- Carries the arc chute of an outdoor fuse cutout beside the centre line, on a bracket that lies on the centre line.
- Datum: the insulator's axis and the centre plane. "Out" is forward, "aside" is toward the chute.
- Bracket below: flat, 28 mm wide, ending 106 mm out. Two 4 mm rivets 97 mm out, 5.5 mm either side of centre.
- Hood under the bracket: 2 mm sheet, 36 mm wide, with its sides turned down. The same two rivets hold it.
- Chute foot above: flat, from 74 to 106 mm out, with two M4 screws 81 and 99 mm out, 22 mm aside. Their nuts go on from below.
- An M8 bolt head, 20 mm across, sits on the same bracket face, 65.5 mm out. It must stay clear.
- Load: the chute's weight, which overhangs up to 200 mm beyond the foot. Load-break current also crosses the plate briefly.
- 20,000 a year, in rain and ice.

The bracket's top and the chute's foot are both level, so a flat plate between them is enough and needs no bend. It is blanked and pierced from 4 mm S235 in a press and then galvanised. Steel carries the brief switching current.

It spans the bracket's full width and reaches 40 mm aside. The screws therefore pass 8 mm outside the bracket's edge and 4 mm outside the hood's side. An M4 nut is 3.5 mm from its middle to a flat but 4 mm to a corner, so it goes up from below with a flat toward the hood, 0.5 mm clear, and is held still while the screw is turned from above.

Front to back it is 32 mm, the length of the foot. A plain rectangle would run into the bolt head, which reaches 75.5 mm out while the plate starts at 74 mm. So the corner on that side is cut off at a slant, which leaves 2.7 mm of air.

The rivet holes are 4.2 mm, close on 4 mm rivets, to keep the plate square. The screw holes are 4.5 mm.

CAD program (FreeCAD, mm):

```python
"""Chute plate."""

import FreeCAD as App
import Part
from FreeCAD import Vector

BAR_W = 28
BRACKET_T = 4
SCREW_HOLE = 4.5
RIVET_PLAY = 0.2
PLATE_RIVETS = [(97, -5.5), (97, 5.5)]  # through this plate, the bracket and the hood
CHUTE = Vector(106, -32, 455)
POST_W = 32
LIP_Y = -40
FOOT_SCREWS = [(CHUTE.x - POST_W / 2 + x, -22) for x in (-9, 9)]


back, far = CHUTE.x - POST_W, BAR_W / 2
# the rear corner away from the chute is cut back from the M8 bolt's head
corners = [(back, LIP_Y, 2), (CHUTE.x, LIP_Y, 2), (CHUTE.x, far, 3), (back + 10, far, 3), (back, -far, 10)]
points = [Vector(x, y, 0) for x, y, r in corners]
plate = Part.Face(Part.makePolygon(points + points[:1])).extrude(Vector(0, 0, BRACKET_T))
for x, y, r in corners:
    middle = Vector(x, y, BRACKET_T / 2)
    plate = plate.makeFillet(r, [e for e in plate.Edges if e.CenterOfMass.distanceToPoint(middle) < 0.001])

holes = [Part.makeCylinder(SCREW_HOLE / 2, BRACKET_T + 2, Vector(x, y, -1)) for x, y in FOOT_SCREWS]
holes += [Part.makeCylinder((4 + RIVET_PLAY) / 2, BRACKET_T + 2, Vector(x, y, -1)) for x, y in PLATE_RIVETS]
plate = plate.cut(holes)

result = plate
Part.show(result)
```
